The seat of a standing trainer must slide on its arm and lock by hand. Your piece is the slider between the two.

Zero is the axis of the locking knob, with the seat in its middle setting; forward is positive. The arm is a level square tube, 30 × 30 mm outside, and ends at −79 mm. The seat moves 60 mm back and 40 mm forward from here. A knob from below turns an M8 stud through a slot in the arm and presses the arm up against your piece. The stud's threaded boss has a 12 mm spigot, 1.8 mm long, which enters your underside at zero.

A 4 mm seat plate, 115 × 235 mm, lies on top, centred at −3 mm, and brings 1,000 N. Painted, indoors, 200 a year.

A piece of square tube is already a slider. 35 × 35 × 2 has 31 mm inside, so it passes the 30 mm arm with 1 mm to spare for paint. Buy it with the inner weld bead removed, for a bead can fill that gap. The knob takes up the play in height when it is tightened; sideways the 1 mm stays, and only friction holds it. It is mild steel, to weld to the seat plate and the boss.

Length comes from the rearmost setting. There the arm's end is only 19 mm behind the knob, so I carry the sleeve 42 mm ahead of it: 61 mm of arm still lies inside. The load acts 3 mm behind the knob, within that length, so the seat doesn't hang beyond its support.

Behind the knob the sleeve runs 81 mm, which covers the arm's end by 2 mm in the middle setting and carries the plate. In all it is 123 mm, sawn square. The only hole is 12.2 mm, in the bottom wall, and locates the boss.

The part in CadQuery (millimetres):

```python
"""Seat sleeve. Its origin is at the knob."""

import cadquery as cq

CORNER = 3  # outside corner radius of the tubes
BORE_GAP = 0.2  # round a welded spigot
BOSS_M8 = [(12, 1.8), (26, 8)]
ARM_REACH = 394
SEAT_SLEEVE = (35, 35, 2)
SEAT_SLEEVE_L = 123
SEAT_KNOB_Y = -315

wide, high, wall = SEAT_SLEEVE
end = cq.Workplane("XZ").workplane(offset=ARM_REACH + 2 + SEAT_KNOB_Y)

bore = (
    end.rect(wide - 2 * wall, high - 2 * wall)
    .extrude(-SEAT_SLEEVE_L)
    .edges("|Y")
    .fillet(CORNER - wall)
)
knob_hole = (
    cq.Workplane("XY")
    .workplane(offset=-high / 2)
    .circle((BOSS_M8[0][0] + BORE_GAP) / 2)
    .extrude(5, both=True)
)

sleeve = (
    end.rect(wide, high)
    .extrude(-SEAT_SLEEVE_L)
    .edges("|Y")
    .fillet(CORNER)
    .cut(bore)
    .cut(knob_hole)
)

result = sleeve
```
